- The stiff disc inside a 300 mm rubber suction pad for lifting glass.
- Datum: pad axis and the disc's face away from the glass.
- Rubber: EPDM, covers the glass side, wraps the rim and fills the backing ring's bore on the datum face. It must stay on even if its adhesion fails.
- Backing ring on the datum face: 236 mm outside, 134 mm inside.
- Eight M6 screws through the ring at (±80, ±28) and (±28, ±80) mm, each reaching 9 mm past the datum face. Four also hold the pad's bracket.
- Suction fitting: G1/4 thread at (60, 60) mm, reaching equally deep; air passes through to the glass side.
- Loads: 785 N pull or side force; up to 0.72 bar of vacuum.
- Wet site use. 1,000 a year.

Twenty pads hang on one lifter, so the core should be light. It is laser-cut from 10 mm aluminium 6061-T6. That thickness gives the M6 screws 9 mm of thread, one and a half diameters, and lets both screws and fitting stop inside the disc.

The diameter is 224 mm, 6 mm smaller all round than the backing ring, so rubber can wrap the rim beneath it. A rebate 12 mm wide and 4 mm deep on the ring's side takes the wrapped edge. The ring clamps it there, so the load doesn't hang on the bond alone. A 30 mm hole in the middle lets rubber flow through and key both faces together.

The eight M6 holes and the G1/4 port all lie about 85 mm from the axis, inside the rebate. After tapping and rebating, the disc is degreased, grit-blasted and primed for the rubber.

CAD program (FreeCAD, mm):

```python
"""Pad core. z = 0 is its glass side; the datum face, under the backing ring, is at z = 10."""

import FreeCAD as App
import Part
from FreeCAD import Vector

M6 = (6, 1)
G14 = (13.16, 1.337)
CORE_D = 224
CORE_T = 10
CORE_KEY = 30
REBATE_R = 100
REBATE = 4
PAD_BOLT, PAD_BOLT_SIDE, PAD_PORT = 80, 28, 60
BRIDGE_BOLTS = [(a * PAD_BOLT, b * PAD_BOLT_SIDE) for a in (1, -1) for b in (1, -1)]
BACKING_SCREWS = [(y, x) for x, y in BRIDGE_BOLTS]


def holes(points, d, depth, z=0):
    return [Part.makeCylinder(d / 2, depth, Vector(x, y, z)) for x, y in points]


core = Part.makeCylinder(CORE_D / 2, CORE_T - REBATE)
core = core.fuse(Part.makeCylinder(REBATE_R, CORE_T)).removeSplitter()
core = core.cut(
    holes([(0, 0)], CORE_KEY, CORE_T)
    + holes(BRIDGE_BOLTS + BACKING_SCREWS, M6[0], CORE_T)
    + holes([(PAD_PORT, PAD_PORT)], G14[0], CORE_T)
)

result = core.removeSplitter()
Part.show(result)
```
